At the end of a robot's MIG torch, this part passes current, shielding gas and wire from the neck to the contact tip.

- Datum: the end face of the copper neck, 16 mm outside, with an M12 × 1 internal thread 12 mm deep.
- A wire liner of 4.5 mm diameter comes through the neck and must reach 30 mm past the datum. The gas flows round it.
- Contact tip: M6 male thread 8 mm long; its shoulder stands 38 mm past the datum.
- Nozzle insulator: M14 × 1 internal thread, ending 18 mm past the datum. Its rear, 16.4 mm inside, covers the first 6 mm.
- Gas must leave evenly all round, ahead of the insulator, and must not leak at the neck.
- Current up to 350 A.
- It is changed with a spanner. 400 a year.

Brass carries the current, threads cleanly and turns fast, so the part is turned from bar.

A collar 16 mm across and 6 mm long seats on the neck's end, metal to metal. That one joint passes the current and stops the gas. Behind it is the M12 × 1 thread, 10 mm long so that it cannot bottom; in front is M14 × 1 for the insulator. Both threads have a relief at the collar. Two flats, 14 mm apart, take the spanner.

The 6.5 mm bore leaves 17 mm² round the liner for gas. Two crossed 2.5 mm drillings at 23 mm make four outlets with 20 mm² in all, so they do not throttle the flow. They lie clear of the insulator's end. The nose there is 11 mm across with about 39 mm² of metal left, or 9 A/mm² at full current, with the gas cooling it. The last 10 mm are tapped M6 for the tip.

The part in FreeCAD (millimetres):

```python
"""Gas diffuser."""

import FreeCAD as App
import Part
from FreeCAD import Vector


def stepped(outside, inside, start=0, edge=0.5):
    """The half section (diameter, z) of a round piece from steps (diameter, up to z), with its outer corners chamfered."""
    def run(steps):
        return [point for (d, z), (_, last) in zip(steps, [(0, start), *steps]) for point in ((d, last), (d, z))]

    corners, section = [Vector(d / 2, 0, z) for d, z in run(outside) + run(inside)[::-1]], []
    for before, here, after in zip(corners[-1:] + corners[:-1], corners, corners[1:] + corners[:1]):
        a, b = before - here, after - here
        c = min(edge, 0.4 * a.Length, 0.4 * b.Length)
        section += [here + a * (c / a.Length), here + b * (c / b.Length)] if a.cross(b).y > 0 else [here]
    return [(2 * p.x, p.z) for p in section]


NECK_D = 16
DIFFUSER_THREAD, DIFFUSER_COLLAR, DIFFUSER_FLATS, DIFFUSER_BORE, TIP_THREAD = (12, -10), 6, 14, (6.5, 28), (6, 38)  # its collar seats on the neck's end, metal to metal
NOZZLE_THREAD = 14
NOZZLE_BUSH = (18, 18)
DIFFUSER_RELIEFS = [(DIFFUSER_THREAD[0] - 1.6, -2, 0), (NOZZLE_THREAD - 1.6, DIFFUSER_COLLAR, DIFFUSER_COLLAR + 2)]  # diameter, start, end
DIFFUSER = stepped([(DIFFUSER_THREAD[0], 0), (NECK_D, DIFFUSER_COLLAR), (NOZZLE_THREAD, NOZZLE_BUSH[1]), (11, TIP_THREAD[1])], [DIFFUSER_BORE, TIP_THREAD], DIFFUSER_THREAD[1], 0.1)
GAS_HOLE_D, GAS_HOLE_Z = 2.5, 23


def turned(section):
    """A revolve of corners (diameter, height) about the Z axis."""
    points = [Vector(d / 2, 0, h) for d, h in section]
    half = Part.Face(Part.makePolygon(points + points[:1]))
    return half.revolve(Vector(0, 0, 0), Vector(0, 0, 1), 360)


def groove(d, start, end, mouth):
    """A square groove that opens to the diameter mouth."""
    return turned([(d, start), (d, end), (mouth, end), (mouth, start)])


diffuser = turned(DIFFUSER)
for d, start, end in DIFFUSER_RELIEFS:
    diffuser = diffuser.cut(groove(d, start, end, NECK_D))

# flats on the collar
for y in (DIFFUSER_FLATS / 2, -NECK_D):
    diffuser = diffuser.cut(Part.makeBox(2 * NECK_D, NECK_D - DIFFUSER_FLATS / 2, DIFFUSER_COLLAR + 2, Vector(-NECK_D, y, -1)))

# gas holes, right through both walls
for way in (Vector(1, 0, 0), Vector(0, 1, 0)):
    diffuser = diffuser.cut(Part.makeCylinder(GAS_HOLE_D / 2, NECK_D, Vector(0, 0, GAS_HOLE_Z) - way * (NECK_D / 2), way))

result = diffuser
Part.show(result)
```
